We need an arm that takes the driver's foot to the clutch link, 400 a year, for indoor use. Datum: pivot axis and arm mid-plane, at rest; sizes are (rearward, up along the pad's face).

- Pivot: two flanged bushes, 12 mm outside, 30 mm over their 1 mm flanges.
- Pad: back face 33 mm rearward; M5 screws at 203.5 and 221.5 up.
- Link: 7.8 mm tongue, 7 mm nose radius, on a 6 mm pin at (49.3, 82.6). Its 14 mm block starts 11 mm behind the pin. Pin head and clip are 11 mm across and 20 mm apart.
- Stop: an 18 mm sleeved shaft at (51.5, 11.4) must stop the arm at rest and after 13° rearward.
- Magnets, 5 × 3 mm: right side, at (25.5, 5.2) and (21.7, 14.4), faces 9.6 mm from mid-plane.
- Cover slot: 23 mm wide, from the cover's front edge at (3.6, 11.5), where it is open, back to (53.4, 29.7).

Load: 300 N on the pad, against the stop.

The cover's slot and the pad pull the width two ways. I make the arm 20 mm wide at the foot, which leaves 1.5 mm a side in the slot, and widen it to 30 mm behind the pad. It is milled from 6061-T6 plate and anodised.

The foot ends in a fork round the sleeve. Its lower jaw touches at rest. The upper jaw is set 13° further round and touches at full travel, so one shaft does both stops.

At the link pin, 300 N gives 300 × 130 = 39 N m, so the metal in front of the pin stays whole across the arm. The tongue's slot is 8 mm wide and open to the rear. Flats 19.8 mm apart seat the pin's head and clip.

Above the slot a 17 mm wide window takes out weight and leaves two side walls. The front has a pocket and two grooves. Inside corners are rounded for the cutter, and a 1 mm chamfer breaks the outer edges. The magnets' holes are 3.4 mm deep, which sets them 0.4 mm below the surface.

The part in FreeCAD (millimetres):

```python
"""Clutch arm, drawn from the brief's datum. Only STOP and PIN (rearward, plumb up) and SENSOR_ANGLE (up from level) are given from the pivot as the pedal stands:
at rest the pad's face leans back by LEAN degrees, and they are turned by that to suit."""

import FreeCAD as App
import Part
from FreeCAD import Vector
from math import acos, atan2, cos, degrees, dist, radians, sin, sqrt, tan


def turned(point, angle):
    c, s = cos(radians(angle)), sin(radians(angle))
    return (point[0] * c - point[1] * s, point[0] * s + point[1] * c)


def polar(length, angle, start=(0, 0)):
    return (start[0] + length * cos(radians(angle)), start[1] + length * sin(radians(angle)))


def heading(a, b):
    return degrees(atan2(b[1] - a[1], b[0] - a[0]))


SLEEVE_D = 18
BUSH_OD = 12
LEAN, HUB_R, HUB_W = 7, 10, 28
FOOT_W, HEAD_W, TAPER_FROM, TAPER_TO, ARM_TOP = 20, 30, 32, 160, 240
ARM_EDGE, EDGE_FROM = 1, 13  # the chamfer round both sides, and the radius at which it runs out beside the hub
JAW_R, JAW_T, JAW_LAND = 10, 5.5, 3  # a fork round the stop sleeve: its throat and upper jaw
REST_SLOPE, REST_LAND, REST_TIP = 30, 7, 1.5  # its lower jaw
WINDOW_W, WINDOW_R, WINDOW_TOP, SILL = 17, 4.5, 190, 10
POCKET_W, POCKET_R, POCKET_DEEP = 15, 3.5, 8
GROOVE_W, GROOVE_X, GROOVE_FROM, GROOVE_DEEP = 5.5, 4.25, 3, 4
PIN_HOLE, PIN_SPAN, PIN_SEAT_W = 6, 19.8, 13
SLOT_W, SLOT_D, SLOT_RUN, SLOT_ROOM = 8, 45, 60, 1  # for a clevis tongue, with room at its nose
MAGNET_D = 5
MAGNET_DEEP = 3.4
MAGNET_R, MAGNET_SPREAD, SENSOR_ANGLE = 26, 11, 9  # one north and one south pole out: +-64 mT over the stroke
PAD_PITCH = 18
BLOCK = 14
TRAVEL, STOP, PIN = 13, (52.5, 5), (59, 76)
RAKE, KNEE, FACE = 30, (33, 130), 33
BACK = ((46, ARM_TOP, 5), (57, 165, 200), (57, 82, 40), (37.5, 41, 7))
WINDOW, POCKET, GROOVE = 108, (46, 69), 52
PAD_AT = (0, 212.5)

SHIN = polar(HUB_R, 180 - RAKE)
KNEE_AT = polar((KNEE[0] - SHIN[0]) / sin(radians(RAKE)), 90 - RAKE, SHIN)

X_AXIS = Vector(1, 0, 0)
YZ = App.Rotation(Vector(1, 1, 1), 120)  # turns X to Y, Y to Z and Z to X


def outline(*corners):
    """A face in XY from its corners, each with the radius that rounds it."""
    points = [Vector(u, v, 0) for u, v, radius in corners]
    bends = []
    for i, point in enumerate(points):
        radius = corners[i][2]
        back = (points[i - 1] - point).normalize()
        ahead = (points[(i + 1) % len(points)] - point).normalize()
        half_angle = back.getAngle(ahead) / 2
        run = radius / tan(half_angle)
        middle = point + (back + ahead).normalize() * (radius / sin(half_angle) - radius)
        bends.append((point + back * run, middle, point + ahead * run))
    edges = []
    for i, (start, middle, end) in enumerate(bends):
        edges.append(Part.LineSegment(bends[i - 1][2], start).toShape())
        if corners[i][2]:
            edges.append(Part.Arc(start, middle, end).toShape())
    return Part.Face(Part.Wire(edges))


def prism(face, height, origin, rotation):
    """A face in XY, extruded and then set in its place."""
    solid = face.extrude(Vector(0, 0, height))
    solid.Placement = App.Placement(origin, rotation)
    return solid


def fork():
    """The corners of two jaws round the stop sleeve: the upper meets it at full travel, the lower at rest."""
    reach, way, r = dist((0, 0), STOP), heading((0, 0), STOP) + LEAN, SLEEVE_D / 2
    throat, touch = reach - JAW_R, polar(r, -90 - REST_SLOPE, (reach, 0))
    upper = (reach + JAW_LAND, r + JAW_T, 2), (reach + JAW_LAND, r, REST_TIP), (throat, r, JAW_R)
    lower = (*polar((throat - touch[0]) / cos(radians(REST_SLOPE)), -REST_SLOPE, touch), JAW_R), (*polar(REST_LAND, -REST_SLOPE, touch), REST_TIP)
    return [(*turned(c, way + TRAVEL), c[2]) for c in upper] + [(*turned(c, way), c[2]) for c in lower]


def arm_profile():
    """The arm from the side, running tangent into the hub."""
    jaws = fork()
    tip = jaws[-1][:2]
    heel = polar(HUB_R, heading((0, 0), tip) - degrees(acos(HUB_R / dist((0, 0), tip))))
    return outline((*SHIN, 0), (*KNEE_AT, KNEE[1]), (FACE, ARM_TOP, 2), *BACK, *jaws, (*heel, 0))


def window_front():
    """The front of the arm at the foot of the window, on the curve of the knee."""
    below = KNEE_AT[1] + KNEE[1] * tan(radians(RAKE / 2)) - WINDOW
    return FACE - KNEE[1] + sqrt(KNEE[1] ** 2 - below ** 2)


def rounded(width, height, radius):
    u, v = width / 2, height / 2
    return outline((-u, -v, radius), (u, -v, radius), (u, v, radius), (-u, v, radius))


def slot_face(length, width):
    """A slot along X, centred, with its length over the round ends."""
    r = width / 2
    u = length / 2 - r
    return Part.Face(Part.Wire([
        Part.LineSegment(Vector(-u, -r, 0), Vector(u, -r, 0)).toShape(),
        Part.Arc(Vector(u, -r, 0), Vector(u + r, 0, 0), Vector(u, r, 0)).toShape(),
        Part.LineSegment(Vector(u, r, 0), Vector(-u, r, 0)).toShape(),
        Part.Arc(Vector(-u, r, 0), Vector(-u - r, 0, 0), Vector(-u, -r, 0)).toShape(),
    ]))


def shin_plane():
    """The sloping front face above the hub."""
    return App.Placement(Vector(0, *SHIN), App.Rotation(X_AXIS, 90 - RAKE))


def pin_joint(pin):
    """A reamed hole, a seat on each side that is open toward the rod, and a slot for the rod's tongue."""
    cuts = [Part.makeCylinder(PIN_HOLE / 2, HEAD_W, Vector(-HEAD_W / 2, *pin), X_AXIS)]
    for x in (PIN_SPAN / 2, -PIN_SPAN / 2 - HUB_R):
        seat = slot_face(2 * HUB_R + PIN_SEAT_W, PIN_SEAT_W)
        cuts.append(prism(seat, HUB_R, Vector(x, pin[0] + HUB_R, pin[1]), YZ))
    slot_at = pin[0] + (SLOT_D - BLOCK) / 2 - SLOT_ROOM
    slot = slot_face(SLOT_RUN + SLOT_D, SLOT_D)
    cuts.append(prism(slot, SLOT_W, Vector(-SLOT_W / 2, slot_at + SLOT_RUN / 2, pin[1]), YZ))
    return cuts


half = [(FOOT_W / 2, -HUB_R), (FOOT_W / 2, TAPER_FROM), (HEAD_W / 2, TAPER_TO), (HEAD_W / 2, ARM_TOP)]
points = [Vector(x, -ARM_TOP, z) for x, z in half + [(-x, z) for x, z in half[::-1]]]
taper = Part.Face(Part.makePolygon(points + points[:1])).extrude(Vector(0, 2 * ARM_TOP, 0))
arm = prism(arm_profile(), HEAD_W, Vector(-HEAD_W / 2, 0, 0), YZ).common(taper)

# the rim of both sides, without the bends where the taper begins and ends
rim = [
    edge
    for face in arm.Faces
    if abs(face.normalAt(0, 0).x) > 0.9
    for edge in face.Edges
    if edge.BoundBox.ZLength > 0.01 or edge.BoundBox.ZMin > ARM_TOP - 0.01
]
arm = arm.makeChamfer(ARM_EDGE, rim)

# hub
foot = prism(arm_profile(), FOOT_W, Vector(-FOOT_W / 2, 0, 0), YZ)
foot = foot.common(Part.makeCylinder(EDGE_FROM, HUB_W, Vector(-HUB_W / 2, 0, 0), X_AXIS))
hub = Part.makeCylinder(HUB_R, HUB_W, Vector(-HUB_W / 2, 0, 0), X_AXIS)
bore = Part.makeCylinder(BUSH_OD / 2, 2 * HUB_W, Vector(-HUB_W, 0, 0), X_AXIS)
arm = arm.fuse(foot).fuse(hub).cut(bore)

# window, with a sloping sill at the front
window = rounded(WINDOW_W, WINDOW_TOP - WINDOW, WINDOW_R)
window.Placement = App.Placement(
    Vector(0, window_front() + SILL, (WINDOW + WINDOW_TOP) / 2), App.Rotation(X_AXIS, 90)
)
opening = window.translated(Vector(0, -ARM_TOP, 0)).extrude(Vector(0, 2 * ARM_TOP, 0))
sill = window.extrude(Vector(0, -2 * SILL, -2 * SILL))
arm = arm.cut(opening).cut(sill)

# pocket and grooves in the shin
shin = shin_plane()
pocket = prism(
    rounded(POCKET_W, POCKET[1] - POCKET[0], POCKET_R),
    3 * POCKET_DEEP,
    shin.multVec(Vector(0, sum(POCKET) / 2, -POCKET_DEEP)),
    shin.Rotation,
)
grooves = [
    prism(
        slot_face(GROOVE - GROOVE_FROM, GROOVE_W),
        2 * GROOVE_DEEP,
        shin.multVec(Vector(x, (GROOVE_FROM + GROOVE) / 2, -GROOVE_DEEP)),
        shin.Rotation * App.Rotation(Vector(0, 0, 1), 90),
    )
    for x in (-GROOVE_X, GROOVE_X)
]
arm = arm.cut(pocket).cut(grooves)

for cut in pin_joint(turned(PIN, LEAN)):
    arm = arm.cut(cut)

pad_holes = [
    Part.makeCylinder(5 / 2, ARM_TOP, Vector(PAD_AT[0], 0, PAD_AT[1] + s * PAD_PITCH / 2), Vector(0, 1, 0))  # M5
    for s in (-1, 1)
]
magnets = [
    Part.makeCylinder(
        MAGNET_D / 2 + 0.05,
        MAGNET_DEEP,
        Vector(FOOT_W / 2, *polar(MAGNET_R, SENSOR_ANGLE + LEAN + TRAVEL / 2 + s * MAGNET_SPREAD)),
        Vector(-1, 0, 0),
    )
    for s in (-1, 1)
]
result = arm.cut(pad_holes).cut(magnets).removeSplitter()
Part.show(result)
```
